Posts join a label printer's upright plate to the beam of its applicator arm. Two of the four also bolt to the carriage that holds the machine. Plate and carriage flange share one plane; the beam's face lies 25 mm in front. Heights are from the plate's top edge, on the post's centreline.

- Printer plate: M6 screws at -38 and -15.
- Carriage flange, covering +9 to +96: M8 threads at +20 and +52, and an M6 hanging screw at +72.
- Beam: M6 screws from the plate's side at +85 and +120, with their threads inside the beam.
- A 6 mm peg at +64 supports the arm during assembly.
- Valve box, on the plate's side: M4 at +145 and +168.
- A 1.5 mm cover lies against the beam from +134 up.
- Openings around the posts are 36 mm wide.
- The printer, 33 kg centred 80 mm out, hangs on two posts.
- 240 identical pieces a year.

One pattern has to serve all four places, so every post gets every hole, even where some stay empty. The spacing fixes the thickness at 25 mm. I mill the posts from 35 x 25 mm aluminium bar, 226 mm long, which leaves 0.5 mm on each side in the openings.

Each loaded post carries about 13 N m. At a 9 mm hole the section modulus is 26 x 25² / 6 = 2,700 mm³, so the stress is 5 MPa.

The flange covers the lower beam screw, so both beam holes are counterbored 7 mm deep and the heads disappear. The M8 screws pass right through from the beam's side. The printer's screws get 14 mm of M6 thread.

The peg's hole and the hanging screw's thread enter from opposite faces and overlap in depth, but being 8 mm apart in height they keep 2 mm of metal between them. From +132 up, the front is 2 mm lower, which gives the cover 0.5 mm of room.

CAD program (FreeCAD, mm):

```python
"""Arm post. z = 1300 is the top edge of the printer's plate, and x = 0 the face that lies on plate and flange."""

import FreeCAD as App
import Part
from FreeCAD import Vector

X = Vector(1, 0, 0)
PIPE = 9.73  # G1/8, ISO 228
PITCH = {3: 0.5, 4: 0.7, 5: 0.8, 6: 1, 8: 1.25, 10: 1.5, PIPE: 0.907}
CORE = {3: 2.5, 4: 3.3, 5: 4.2, 6: 5, 8: 6.8, 10: 8.5, PIPE: 8.8}
CLEAR = {3: 3.4, 4: 4.5, 5: 5.5, 6: 6.6, 8: 9, 10: 11, 12: 13.5}
DOWEL_HOLE = {d: d - 0.02 for d in (3, 4, 5, 6)}
HANG_Z = 1372
HANG_SCREW = (8, 10, 6, 11)
POST_W = 35
POST_T = 25
POST_Z = (1252, 1478)
POST_STEP = (1432, 2)
POST_PLATE_BOLTS, POST_FLANGE_BOLTS, POST_BEAM_BOLTS, POST_VALVE_BOLTS = (1262, 1285), (1320, 1352), (1385, 1420), (1445, 1468)
LEDGE_PIN = 6
LEDGE_DEEP = 12
BED_Z = 1370
BED_T = 3


def block(x0, x1, y0, y1, z0, z1):
    return Part.makeBox(x1 - x0, y1 - y0, z1 - z0, Vector(x0, y0, z0))


def drill(shape, d, points, way, depth):
    return shape.cut([Part.makeCylinder(d / 2, depth, Vector(*p), way) for p in points])


def tap(shape, d, points, way, depth):
    """A blind thread, with its core hole three pitches deeper."""
    shape = drill(shape, d, points, way, depth)
    return drill(shape, CORE[d], points, way, depth + 3 * PITCH[d])


LEDGE_Z = BED_Z - BED_T - LEDGE_PIN / 2  # the arm rests on two pins while it is bolted

half = POST_W / 2
post = block(0, POST_T, -half, half, *POST_Z)
post = post.cut(block(POST_T - POST_STEP[1], POST_T, -half, half, POST_STEP[0], POST_Z[1]))  # room for the arm cover
post = tap(post, 6, [(0, 0, z) for z in POST_PLATE_BOLTS], X, 14)
post = drill(post, CLEAR[8], [(0, 0, z) for z in POST_FLANGE_BOLTS], X, POST_T)
post = tap(post, 4, [(0, 0, z) for z in POST_VALVE_BOLTS], X, 9)
post = drill(post, CLEAR[6], [(0, 0, z) for z in POST_BEAM_BOLTS], X, POST_T)
post = drill(post, 11, [(0, 0, z) for z in POST_BEAM_BOLTS], X, 7)
post = tap(post, HANG_SCREW[2], [(0, 0, HANG_Z)], X, 13)
post = drill(post, DOWEL_HOLE[LEDGE_PIN], [(POST_T, 0, LEDGE_Z)], -X, LEDGE_DEEP + 2)

result = post
Part.show(result)
```
